You're designing the upright under a robot arm. Datum: centre of its lower end, y toward the far side. It is welded between a base plate and a 184 mm square top plate, 833.25 mm apart. The arm's four M10 bolts sit on a 132 mm square in the top plate.

A cable plug at x = 22 hangs down to 782 mm, and an air union is at x = -26. A fitter must reach both from the far side with the arm in place. A 122 x 202 mm cover closes that access; its M5 screws are at x = ±53, at 632, 717 and 802 mm up. Below the connections, 652 mm up on the near wall, two M4 clips hold cable and tube at those x positions, each reaching 15 mm outward from its screw.

A hard stop puts in 460 N m. Tilt should move a point 1.4 m out by less than 1 mm. 60 a year, indoors.

Square tube gives flat walls for the cover and clips and takes bending equally both ways. I use 152.4 mm S235 with a 6.35 mm wall, sawn to 833.25 mm. It leaves 15.8 mm of top plate outside for the weld and 139.7 mm inside for a hand.

The hand hole in the far wall is 90 x 170 mm with 20 mm corners, centred 717 mm up, so the plug's end hangs within it. Its six M5 threads are tapped straight into the wall, with 5.5 mm of metal between side threads and hole.

At the hole the section modulus is about 100,000 mm3, so 460 N m gives 4.6 MPa. Tilt, hole aside, is 460,000 x 833 / (210,000 x 12.6 million) = 0.00014, or 0.2 mm at 1.4 m.

The clips' M4 threads are at x = 7 and -11 in the near wall.

The part in CadQuery (millimetres):

```python
"""Column."""

from math import copysign

import cadquery as cq

MOUNT_Z = 1060  # the top plate's upper face; heights named _Z are over the floor, which lies 207.7 below the tube's lower end
ARM_PLUG_X = 22
ARM_AIR_X = -26
PLINTH_H = 195
COLUMN = 152.4
COLUMN_T = 6.35
COLUMN_BASE_T = 12.7
TOP_PLATE_T = 19.05
COLUMN_H = MOUNT_Z - TOP_PLATE_T - PLINTH_H - COLUMN_BASE_T
HAND_HOLE, HAND_HOLE_R, HAND_HOLE_Z = (90, 170), 20, 925  # in the column's far wall, for the arm's connector and air union
HAND_COVER_LAP = 16
HAND_COVER_SCREWS = [(side * (HAND_HOLE[0] + HAND_COVER_LAP) / 2, up * HAND_HOLE[1] / 2) for side in (-1, 1) for up in (-1, 0, 1)]
COLUMN_CLIP_Z = 860
CLIP_REACH = 15


def rounded_rect(w, h, r):
    return cq.Sketch().rect(w, h).vertices().fillet(r)


def box_section(w, h, t, length):
    inside = cq.Workplane("XY").placeSketch(rounded_rect(w - 2 * t, h - 2 * t, t)).extrude(length)
    return cq.Workplane("XY").placeSketch(rounded_rect(w, h, 2 * t)).extrude(length).cut(inside)


def in_column(x, z, y):
    """A workplane at the height z over the floor, looking toward the near end."""
    return cq.Workplane("XZ", origin=(x, y, z - PLINTH_H - COLUMN_BASE_T))


HAND_HOLE_AT = in_column(0, HAND_HOLE_Z, COLUMN / 2)

# Inside the near wall; each clip reaches outward from its screw, to its cable.
COLUMN_CLIPS_AT = in_column(0, COLUMN_CLIP_Z, COLUMN_T - COLUMN / 2)
COLUMN_CLIPS = [(x - copysign(CLIP_REACH, x), 0) for x in (ARM_PLUG_X, ARM_AIR_X)]

column = (
    box_section(COLUMN, COLUMN, COLUMN_T, COLUMN_H)
    .copyWorkplane(HAND_HOLE_AT)
    .placeSketch(rounded_rect(*HAND_HOLE, HAND_HOLE_R))
    .cutBlind(COLUMN_T)
    .copyWorkplane(HAND_HOLE_AT)
    .pushPoints(HAND_COVER_SCREWS)
    .circle(5 / 2)
    .cutBlind(COLUMN_T)
    .copyWorkplane(COLUMN_CLIPS_AT)
    .pushPoints(COLUMN_CLIPS)
    .circle(4 / 2)
    .cutBlind(COLUMN_T)
)

result = column
```
